A toy car's two front wheels run on this axle, which itself doesn't turn. Measured from the outer face of the right wheel's hub, that hub has a round 4.9 mm bore and is 7.8 mm long; a row of spacers, eyes and a swivel block follows, and after the left wheel a last collar ends at 101.3 mm. All these but the wheels have cross holes, 4.68 mm across with arms of 1.84 mm, and must be keyed and held by friction. With a child's hand on the nose, the block presses down with 11.6 N at 39.9 mm, while the wheels carry at 2.9 and 92.9 mm. Everything is threaded on by hand from the left, and the right wheel must not come off; dry rooms, 100,000 a year.

The hand load decides the material. Its moment is 11.6 x 37 x 53 / 90 = 253 N mm, and a cross of 4.74 mm with 1.8 mm arms has a section modulus of about 7 mm³. That is 36 MPa, which acetal bears with margin. It also slides well in the right wheel's bore, where the cross runs on its four tips with 0.16 mm of play.

A head, 6.2 mm across and 0.8 mm thick, is moulded on the right end. It is wider than the 4.9 mm bore, so the wheel needs no separate stop there.

The bar is 103.9 mm long under the head, and 2.5 mm stand out beyond the last collar. The free end tapers over 0.5 mm, to find the tight cross holes. The mould parts through two opposite arms, so the bar needs no slide.

CAD program (build123d, mm):

```python
"""Front axle, along x toward the left wheel. x = 0 is the head's inner face; the right hub's outer face is at x = 0.1."""

import functools
from math import hypot
from build123d import *

PITCH = 8
PLAY = 0.1  # the bar ends this far short of 13 pitches
AXLE_D, AXLE_ARM, AXLE_LEAD = 4.74, 1.8, (0.5, 0.6)
STOP_D = 6.2
STOP_H = 0.8


@functools.cache
def cross(across, arm):
    with BuildSketch() as section:
        Rectangle(across + 1, arm)
        Rectangle(arm, across + 1)
        fillet([v for v in section.vertices() if hypot(v.X, v.Y) < arm], 0.4)
        Circle(across / 2, mode=Mode.INTERSECT)
    return section.sketch


def cross_bar(start, end, ends=(True, True), arm=AXLE_ARM):
    """A cross axle along x, with a lead-in at each free end."""
    r, (drop, length) = AXLE_D / 2 + 0.1, AXLE_LEAD
    a, b = (drop * free for free in ends)
    with BuildPart() as bar:
        with BuildSketch(Plane.YZ.offset(start)):
            add(cross(AXLE_D, arm))
        extrude(amount=end - start)
        with BuildSketch():
            Polygon((start, 0), (end, 0), (end, r - b), (end - length, r), (start + length, r), (start, r - a), align=None)
        revolve(axis=Axis.X, mode=Mode.INTERSECT)
    return bar.part


modules = 13

with BuildPart() as part:
    add(cross_bar(0, modules * PITCH - PLAY, (False, True)))
    with Locations((-STOP_H / 2, 0)):
        Cylinder(STOP_D / 2, STOP_H, rotation=(0, 90, 0))

result = part.part
```
